- The front of a laboratory instrument's touch screen; it protects the display and is the surface that gloved fingers tap.
- It lies in a bezel recess of 213 x 124 mm, corner radius about 6.5 mm, 3.2 mm deep, on a bonded seal 1 mm thick. It must not stand proud of the bezel.
- Behind it, 3 mm above the recess's centre, are a touch film of 162 x 96 mm, stuck to the pane, and a display with an active area of 154 x 86 mm. The rest of what lies behind should not be seen.
- The film's controller is set for 2 mm of cover.
- Taps of about 1 N, knocks from glassware, daily wiping with water and 70 % ethanol.
- Needed: 1,500 a year.

Ethanol and daily wiping would craze or scratch a clear plastic, so the pane is soda-lime float glass. The touch controller asks for 2 mm, and with the 1 mm seal that puts the face 0.2 mm below the bezel, where its edge is protected.

The pane is 212 x 123 mm, which leaves about 0.5 mm all round for cutting tolerance and for placing it by hand. Corners of 6 mm follow the recess and avoid sharp points where cracks start.

It is cut and ground first, then chemically toughened against knocks, because toughened glass can't be cut afterwards. Last, a black border is printed on the back, where wiping can't reach it; it hides the seal and the display's frame. There are no holes, so the front is one surface to wipe.

The part in CadQuery (millimetres):

```python
"""Cover glass."""

import cadquery as cq

GLASS_W = 212
GLASS_D = 123
GLASS_R = 6
GLASS_T = 2


result = (
    cq.Workplane("XY")
    .box(GLASS_W, GLASS_D, GLASS_T, centered=(True, True, False))
    .edges("|Z")
    .fillet(GLASS_R)
)
```
